The gear on a positioner's vertical spindle turns the table at up to 4 rpm, both ways. It meshes with a 19-tooth pinion, module 2.5 and 20 degrees, 106.25 mm away. Normal torque is 334 Nm; the drive can reach 641 Nm. Take the face of the bearing ring above it as datum: the ring needs a shoulder of about 50 mm, and a fixed housing starts 1 mm above the datum and is wider than that shoulder. The pinion's teeth run from 1 mm above to 31 mm below. A shaft nut clamps the gear 44 mm below the datum, inside a 66 mm hole in a fixed plate whose top is 37.7 mm below. The spindle's seat is 38 mm, with room for keys 10 × 8 × 40 mm sunk 5 mm. Quantity: 200 a year.

The centre distance fixes 66 teeth, with a tip diameter of 170 mm. I turn the blank from C45, broach the keyways, hob and harden the teeth and grind.

The face is 28 mm wide, inside the pinion's 32. At 641 Nm the tooth force is 641 / 0.0825 = 7.8 kN, about 260 MPa at the root. The toothed disc stops 1 mm short of the datum, and only a 50 mm boss touches the bearing ring. That leaves 2 mm between the turning disc and the fixed housing.

Below the teeth a 58 mm hub runs down to the nut, with 4 mm of room in the plate's hole.

Two keys share the torque. Each bears on 3 × 30 mm, at about 174 MPa with 641 Nm; one key alone would see twice that. The keyways are 3.3 mm deep, opposite each other.

The model, in FreeCAD:

```python
"""Table gear."""

import FreeCAD as App
import Part
from FreeCAD import Vector
from math import acos, cos, degrees, pi, radians, sin, tan

FACE_Z = 641
LEAD_IN = 0.5
TABLE_T = 22
TABLE_Z = FACE_Z - TABLE_T
ROLLER_T = 19
SPINDLE_T = 12
SPINDLE_STEP = 50
CUP_SPAN = 22
UPPER_Z = TABLE_Z - SPINDLE_T - 1 - ROLLER_T
LOWER_Z = UPPER_Z - CUP_SPAN
TURN_MODULE = 2.5
GEAR_TEETH = 66
TURN_BACKLASH = 0.1
GEAR_ROOT_R = 0.95
GEAR_D = TURN_MODULE * (GEAR_TEETH + 2)
GEAR_W = 28
GEAR_L = 44
GEAR_HUB = 58
GEAR_BORE = 38
GEAR_Z = LOWER_Z - ROLLER_T - GEAR_L
TEETH_Z = GEAR_Z + GEAR_L - 1 - GEAR_W / 2
GEAR_KEY_W = 10
GEAR_KEYWAY = 3.3


def polar(r, angle):
    return Vector(r * cos(radians(angle)), r * sin(radians(angle)), 0)


def outline(points):
    """A closed profile of straight lines; the points are (radius, height)."""
    corners = [Vector(r, 0, z) for r, z in points]
    return Part.Face(Part.makePolygon(corners + corners[:1]))


def tooth_gap(module, teeth, backlash, root_r):
    """The gap between two involute teeth of 20 degrees, centred on +x."""
    pitch = module * teeth / 2
    base, root, tip = pitch * cos(radians(20)), pitch - 1.25 * module, pitch + module + 0.5
    involute = lambda r: tan(acos(base / r)) - acos(base / r)
    half = lambda r: degrees(pi / 2 / teeth + backlash / 2 / pitch - involute(pitch) + involute(r))
    radii = [root + (tip - root) * (k / 6) ** 1.5 for k in range(7)]
    flanks, fillets, root_ends = [], [], []
    for side in (-1, 1):
        curve = Part.BSplineCurve()
        curve.interpolate([polar(r, side * half(r)) for r in radii])
        flank = curve.toShape()

        def fillet_centre(u):
            t = flank.tangentAt(u)
            return flank.valueAt(u) + Vector(t.y, -t.x, 0) * (side * root_r)

        # The root fillet touches the flank where its centre is root_r outside the root circle
        low, high = curve.FirstParameter, curve.LastParameter
        for _ in range(60):
            middle = (low + high) / 2
            if fillet_centre(middle).Length < root + root_r:
                low = middle
            else:
                high = middle
        centre = fillet_centre(high)
        on_flank = flank.valueAt(high)
        on_root = centre * (root / centre.Length)
        towards_corner = (on_flank - centre) + (on_root - centre)
        on_fillet = centre + towards_corner * (root_r / towards_corner.Length)
        flanks.append(curve.toShape(high, curve.LastParameter))
        fillets.append(Part.Arc(on_root, on_fillet, on_flank).toShape())
        root_ends.append(on_root)
    root_arc = Part.Arc(root_ends[0], Vector(root, 0, 0), root_ends[1]).toShape()
    tip_line = Part.LineSegment(polar(tip, -half(tip)), polar(tip, half(tip))).toShape()
    return Part.Face(Part.Wire([tip_line, flanks[1], fillets[1], root_arc, fillets[0], flanks[0]]))


GEAR_FROM = TEETH_Z - GEAR_W / 2 - GEAR_Z


def gear_profiles():
    """Outside and inside, from the nut's face at z = 0 up to the datum at z = 44, where the boss bears on the bearing ring."""
    c, hub, tip, seat, top = LEAD_IN, GEAR_HUB / 2, GEAR_D / 2, GEAR_BORE / 2, GEAR_FROM + GEAR_W
    outside = [(hub - c, 0), (hub, c), (hub, GEAR_FROM), (tip - 1, GEAR_FROM), (tip, GEAR_FROM + 1), (tip, top - 1), (tip - 1, top),
               (SPINDLE_STEP / 2, top), (SPINDLE_STEP / 2, GEAR_L)]
    return outside, [(seat + c, 0), (seat, c), (seat, GEAR_L - c), (seat + c, GEAR_L)]


gap, (outside, inside) = tooth_gap(TURN_MODULE, GEAR_TEETH, TURN_BACKLASH, GEAR_ROOT_R), gear_profiles()
origin, axis = Vector(0, 0, 0), Vector(0, 0, 1)

# Turned half a tooth, so that the seam falls in a tooth gap and in the keyway
blank = outline(outside + inside[::-1]).revolve(origin, axis, 360).rotated(origin, axis, 180 / GEAR_TEETH)

gap_cutter = gap.extrude(Vector(0, 0, GEAR_L))
cutters = [gap_cutter.rotated(origin, axis, (k + 0.5) * 360 / GEAR_TEETH) for k in range(GEAR_TEETH)]
key_l = GEAR_BORE + 2 * GEAR_KEYWAY
cutters.append(Part.makeBox(key_l, GEAR_KEY_W, GEAR_L, Vector(-key_l / 2, -GEAR_KEY_W / 2, 0)))

result = blank.cut(cutters)
Part.show(result)
```
